At the back of a robot, a fixed side shell and a removable rear cover meet at a 1 mm seam. Pushed by hand, the cover's free edge would sink in and show a step. This piece, on the left half, must stop that.

- Seam, as (forward of the rear axle, above the floor): level at 795 round the back as far as −68, then down to (38, 615) and on toward (224, 420). These are the corners of straight runs, rounded to a radius of 10 at −68 and of 400 at (38, 615).
- Support it from the middle of the back to 100 forward, where another strip takes over.
- Both shells have their inner face 3 mm under the supplied styling surface, which bends round the back corner.
- The piece belongs to the fixed shell. The cover must lift away sideways.
- A second piece, for the right half, meets it at the centre line.
- Push: 100 N. Yearly need: 60.

The seam runs round a corner and then down a curved flank, so a bent strip of sheet would not lie against the shells. I print the piece in resin to the shape of the surface.

It reaches 20 mm below the seam and 15 to 20 mm above it. The upper strip is glued behind the fixed shell. The lower strip stands free as a ledge, and the cover's edge rests on it when pushed. The outer face is 3.15 mm under the styling surface: 0.15 mm is the glue line on one side and the cover's clearance on the other.

At 5.85 mm the ledge is about twice as thick as the shells, so the shells bend before it does. The piece ends 0.5 mm from the centre line, which leaves 1 mm to its partner. It has no screws or hooks, so nothing holds the cover back when it is pulled sideways.

The model, in build123d:

```python
"""Hem lap left."""

import functools
import math
from build123d import *

WALL = 3
SEAM = 1                                   # gap between panels that come off one by one
SIDE_X, SIDE_Y, SIDE_Z, SIDE_LEAN, SIDE_TAPER = 400, 272, 100, 6.5, 3  # the flat of the flanks: a point on it, its lean, and its taper toward the nose
HEAD_Y, HEAD_TAPER, HEAD_LEAN = 142, 2.5, 1.2
FACE_X = 499
SCREEN_TOP_Z = 1001
SCREEN_LEAN = 28.5
LIDAR_X, ROOF_Z, ROOF_FALL = 389, 1236, 3


def tan(degrees):
    return math.tan(math.radians(degrees))


def flank(x, z):
    return x, SIDE_Y - (z - SIDE_Z) * tan(SIDE_LEAN) - (x - SIDE_X) * tan(SIDE_TAPER), z


def cheek(x, z, inset=0):
    return x, HEAD_Y + (FACE_X - x) * tan(HEAD_TAPER) + (SCREEN_TOP_Z - z) * tan(HEAD_LEAN) - inset, z


def roof_z(x):
    return ROOF_Z - (x - LIDAR_X) * tan(ROOF_FALL)


def nape_x(z):
    return 63 + (z - 1045) * tan(32)


def head_ring(front, corner, sides, nape_z):
    """A character line of the head: its front (x, z) and corner radius, two places on its side, and its height at the back."""
    (x, z), back = front, nape_x(nape_z)
    way = (Vector(*sides[0]) - Vector(*front)).normalized() * corner
    return [(x, cheek(x, z)[1] - corner, z), cheek(x, z), cheek(x + way.X, z + way.Y), cheek(*sides[0]), cheek(*sides[1]), cheek(back + 10, nape_z), (back, 0, nape_z)]


def head_rings(front):
    """The lines of the roof's edge: where its rounding starts, its corner, and where the flat top begins."""
    low = head_ring((front, roof_z(front) - 28), 14, [(400, roof_z(400) - 28), (255, 1190)], 1150)
    edge = head_ring((front, roof_z(front)), 14, [(410, roof_z(410)), (300, roof_z(300))], 1246)
    edge = [(x, y, roof_z(x)) for x, y, z in edge]
    top = [(x, y, roof_z(x)) for x, y in ((front - 28, 90), (front - 28, cheek(front, 1230)[1] - 28), (front - 42, cheek(front, 1230)[1] - 27), (420, 113), (350, 116), (310, 118), (306, 0))]
    return [low, edge, top]


BODY_LINES = [
    [(838, 100, 0), (818, 250, 0), flank(645, 0), flank(370, 0), flank(85, 0), (-190, 180, 0), (-202, 0, 0)],
    [(838, 100, 190), (817, 230, 190), flank(645, 200), flank(370, 260), flank(85, 370), (-190, 176, 530), (-202, 0, 530)],
    [(838, 99, 232), (816, 226, 236), flank(645, 280), flank(370, 385), flank(85, 530), (-90, 190, 700), (-101, 0, 700)],
    [(837, 98, 278), (812, 220, 284), flank(645, 360), flank(370, 495), flank(85, 660), (-92, 195, 800), (-103, 0, 800)],
    [(806, 96, 332), (786, 208, 345), flank(645, 440), flank(370, 605), flank(85, 790), (-22, 188, 905), (-33, 0, 905)],
    [(767, 94, 488), (740, 174, 492), flank(612, 596), flank(316, 906), flank(92, 988), (26, 180, 1016), (15, 0, 1016)],
    [(707, 110, 535), cheek(707, 535), cheek(677, 555), cheek(328, 942), cheek(122, 1024), cheek(nape_x(1041) + 10, 1041), (nape_x(1041), 0, 1041)],
    head_ring((707, SCREEN_TOP_Z - (707 - FACE_X) / tan(SCREEN_LEAN)), 30, [(345, 985), (145, 1055)], 1072),
    head_ring((FACE_X, SCREEN_TOP_Z), 14, [(360, 1050), (170, 1085)], 1100),
]


def line_between(share, corner):
    """A line that only creases the back: so far from the fourth line to the fifth, with a back corner of its own."""
    x, y, z = corner
    return [tuple(Vector(a) + (Vector(b) - Vector(a)) * share) for a, b in zip(BODY_LINES[3][:5], BODY_LINES[4])] + [corner, (x - 11, 0, z)]


BODY_LINES[4:4] = [line_between(0.8, (-46, 195, 881)), line_between(0.9, (-31, 188, 890))]  # a step in the styling surface, above this seam
BODY_CREASES = [(0.3, 0.4), (0.4, 0.4), (0.4, 0.6), (0.1, 0.6), (0.4, 0.5), (0.5, 0.2), (0.05, 0.2), (0.14, 0.12), (0.15, 0.03), (0.03, 0.1), (0.05, 0.05), (0.9, 0.9)]
BODY_CORNERS = [(0.04, 0.12), (0.88, 0.88), (0.12, 0.03), (0.14, 0.2), (0.04, 0.35), (0.65, 0.3), (0.04, 0.04)]


def eased(points, rounds, closed):
    """Control points of a polyline whose corners are rounded by parabolas: end, middle, end, middle, ..."""
    ends = [] if closed else [(points[0], None)]
    for k, (before, after) in enumerate(rounds, 0 if closed else 1):
        p = points[k]
        ends += [(p + (points[k - 1] - p) * before, p), (p + (points[(k + 1) % len(points)] - p) * after, None)]
    ends.append(ends[0] if closed else (points[-1], None))
    out = []
    for (a, corner), (b, _) in zip(ends, ends[1:]):
        if (b - a).length > 1e-6:
            out += [a, (a + b) / 2 if corner is None else corner]
    return out + [ends[-1][0]]


def patch(net, inset, foot):
    """The control points of one smooth patch of a skin, inset under its surface; the foot of an inner skin runs 1 past that of the outer."""
    if not inset:
        return net
    face, steps = Face.make_bezier_surface(net), (0, 0.25, 0.5, 0.75, 1)
    inner = lambda a, b, c, d, e: (a * -13 + b * 48 - c * 36 + d * 16 - e * 3) / 12
    through = lambda a, b, c, d, e: [a, inner(a, b, c, d, e), (a * 13 - b * 64 + c * 120 - d * 64 + e * 13) / 18, inner(e, d, c, b, a), e]
    rows = [through(*(face.position_at(u, v) + face.normal_at(u, v) * inset for v in steps)) for u in steps]
    rows = [list(row) for row in zip(*(through(*column) for column in zip(*rows)))]
    if foot:
        rows[0] = [p + (q - p) * ((net[0][0].Z - 1 - p.Z) / (q.Z - p.Z)) for p, q in zip(*rows[:2])]
    return rows


def surface(net):
    face = Face.make_bezier_surface(net)
    normal = face.normal_at(0.5, 0.5)
    flat = all(abs((p - net[1][1]).dot(normal)) < 1e-7 for row in net for p in row)
    return Face(face.outer_wire()) if flat else face


def lofted(lines, creases, corners, inset):
    """A solid, the same left and right, lofted through character lines with rounded creases; its first and last lines are flat."""
    rounds = corners + corners[-2::-1]
    rounds[len(corners):] = [pair[::-1] for pair in rounds[len(corners):]]
    rings = [eased([Vector(*p) for p in line] + [Vector(x, -y, z) for x, y, z in line[-2::-1]], rounds, True) for line in lines]
    net = [list(row) for row in zip(*(eased(list(column), creases, False) for column in zip(*rings)))]
    bands = [[patch([row[j:j + 3] for row in net[i:i + 3]], inset, i == 0) for j in range(0, len(net[0]) - 1, 2)] for i in range(0, len(net) - 1, 2)]
    caps = [Face(Wire([Edge.make_bezier(*p[k]) for p in bands[k]])) for k in (0, -1)]
    return Solid(Shell([surface(p) for band in bands for p in band] + caps)).fix().clean()


@functools.cache
def body(inset=0):
    return lofted(BODY_LINES + head_rings(FACE_X), BODY_CREASES, BODY_CORNERS, inset)


def outline(points, grow=0):
    """A polygon; a third number at a corner is its radius."""
    turn = sum(a[0] * b[1] - a[1] * b[0] for a, b in zip(points, points[1:] + points[:1]))
    with BuildSketch() as sketch:
        Polygon(*[p[:2] for p in (points if turn > 0 else points[::-1])], align=None)
        for p in points:
            if len(p) > 2 and p[2]:
                fillet(sketch.vertices().sort_by_distance(p[:2])[0], p[2])
        if grow:
            offset(amount=grow, kind=Kind.INTERSECTION)
    return sketch.sketch


def across(points, grow=0, start=-400):
    """What an outline in the side view takes in, from y = start to the left."""
    return extrude(Plane.XZ.offset(-start) * outline(points, grow), amount=400 - start, dir=(0, 1, 0), mode=Mode.PRIVATE)


HEM_SEAM = [(-400, 795), (-68, 795, 10), (38, 615, 400), (224, 420, 50), (224, 0)]


def rectangle(u0, v0, u1, v1, r=0):
    return [(u0, v0, r), (u1, v0, r), (u1, v1, r), (u0, v1, r)]


BOND = 0.15                                # glue line behind the shells
LAP, LAP_T = 20, 6                         # how far a lap reaches under each shell


@functools.cache
def backing(solid):
    return solid(WALL + BOND) - solid(WALL + LAP_T)


def astride(seam, start):
    """What lies within a lap's reach of a seam."""
    below = [*seam, (seam[-1][0], -50), (seam[0][0], -50)]
    return across(below, LAP, start) - across(below, -LAP, start)


def lap(solid, zone, tongues=()):
    with BuildPart() as strip:
        add(backing(solid))
        add(zone + [across(tongue, start=LAP) for tongue in tongues], mode=Mode.INTERSECT)
    return strip.part


@functools.cache
def make_hem_lap_left():
    return lap(body, astride(HEM_SEAM[:-1], SEAM / 2) & across(rectangle(-200, 530, 100, 810)))


result = make_hem_lap_left()
```
